Three phase wires, each 1.5 mm over the insulation, leave a servo motor through its aluminium body. Design the bush that seals them there against hosing.

Datum: the body's flat outer face, z = 0, and the centre of its 7 mm hole. The inside of the wall is a 55 mm bore whose axis lies 30 mm below the face. Hard resin fills the bore's edge up to 3.6 mm to the front of the hole's centre, and the rear bracket's spigot begins 4 mm to the rear of it. Outside, the wires run on in a loose sleeve that begins at z = 15.5. Tape closes the sleeve's foot on your part, from z = 12.5 up to there. Three more wires join under the tape, so from z = 12.5 upward stay within a radius of 3.55 mm.

On the face, the washer of an earth screw begins 12.5 mm to one side and the body ends 6.5 mm to the rear. The screw's ring terminal points at the hole. Its neck must lie flat on the face, and ends 9.5 mm to that side, 3.4 to 5.8 mm to the front. From there its barrel rises at 42° in a shrink sleeve, whose underside passes z = 0.8 at 7.7 mm to that side. The wires are anchored inside the motor, so the bush takes no pull. 20,000 a year.

The bush must seal twice, on the body and on each wire, and hold itself in from outside. Soft NBR, compression-moulded, does all of this in one piece; two mould halves free the barb.

The plug is 7.2 mm in the 7 mm hole. The wall is 2.7 mm thick at the hole's edge, and behind it a barb of 8.2 mm catches. It catches by its full 0.6 mm at the two sides only: the resin leaves it 0.1 mm at the front and the spigot 0.5 mm at the rear, where the soft rubber gives way. A plate of 15 x 11.5 mm covers the hole outside and gives sealant a face to bond to. The earth terminal limits its width: the edge of a 21 mm plate would lie 10.5 mm out, 1 mm under the terminal's neck, and the rubber would hold the terminal off the body and spoil the earth contact. At 15 mm the edge lies 7.5 mm out, 2 mm short of the neck. At the plate's top, z = 0.8, it lies 7.1 mm out and clears the shrink sleeve by 0.6 mm; a 16 mm plate would leave 0.1 mm there, which the tolerance of moulded rubber can use up. The plate still reaches 4 mm past the hole at each side.

Each wire has its own 1.3 mm hole, 0.2 mm under its size, and is gripped over about 5.7 mm. The holes lie on a 1.25 mm radius with nearly 0.9 mm of rubber between them.

The collar is 17 mm high, so the tape's foot lies on it. It tapers by 1° from 7.5 mm and stays inside the room for the other wires. Above the seal it is bored out to 4.4 mm.

The model, in CadQuery:

```python
"""Power bush."""

import math
import cadquery as cq

SIDE = 60
LEAD_IN = 0.3
DRAFT = 1
POWER_BUSH = (15, 11.5, 63)  # the width clears the earth terminal and its shrink sleeve
POWER_HOLE = (7, 63)
BUSH_R, BUSH_LIP = 2, 0.8
BUSH_BARB, BUSH_NOSE, BUSH_SEAL_H, BUSH_GRIP = 0.6, 1, 2, 0.2
PHASE_WIRE_R = 1.25
POWER_COLLAR_BORE = 4.4
POWER_COLLAR_D, POWER_COLLAR_H = 7.5, 17
STATOR_D = 55
WIRE_D = 1.5


def polar(r, degrees):
    return r * math.cos(math.radians(degrees)), r * math.sin(math.radians(degrees))


def outline(z, inset):
    return (
        cq.Sketch()
        .rect(plate[0] - 2 * inset, plate[1] - 2 * inset)
        .vertices()
        .fillet(BUSH_R - inset)
        .reset()
        .moved(cq.Location(cq.Vector(0, plate[2] - hole[1], z)))
    )


PHASE_WIRES = [polar(PHASE_WIRE_R, a) for a in (210, 330, 90)]
plate = POWER_BUSH
hole = POWER_HOLE
bore = STATOR_D
collar_d = POWER_COLLAR_D
collar_h = POWER_COLLAR_H
wire_d = WIRE_D
wires = PHASE_WIRES

r = hole[0] / 2
wall = SIDE / 2 - math.sqrt((bore / 2) ** 2 - r ** 2)
bush = (
    cq.Workplane("XY")
    .placeSketch(outline(0, 0), outline(BUSH_LIP, BUSH_LIP / 2))
    .loft(ruled=True)
)
collar = cq.Workplane("XY").circle(collar_d / 2).extrude(collar_h, taper=DRAFT)

# Plug and barb
plug, barb = r + BUSH_GRIP / 2, r + BUSH_BARB
stem = (
    cq.Workplane("XZ")
    .polyline([
        (0, 0),
        (plug, 0),
        (plug, -wall),
        (barb, -wall),
        (barb, -wall - BUSH_NOSE / 4),
        (r - LEAD_IN, -wall - BUSH_NOSE),
        (0, -wall - BUSH_NOSE),
    ])
    .close()
    .revolve(360, (0, 0, 0), (0, 1, 0))
)
bush = bush.union(collar).union(stem)

# Each wire is tight in a hole of its own
bush = (
    bush.faces(">Z")
    .workplane(origin=(0, 0, 0))
    .pushPoints(wires)
    .hole(wire_d - BUSH_GRIP)
)
if collar_h > 2 * BUSH_SEAL_H:
    bush = (
        bush.faces(">Z")
        .workplane(origin=(0, 0, 0))
        .hole(POWER_COLLAR_BORE, collar_h - BUSH_SEAL_H)
    )

result = bush
```
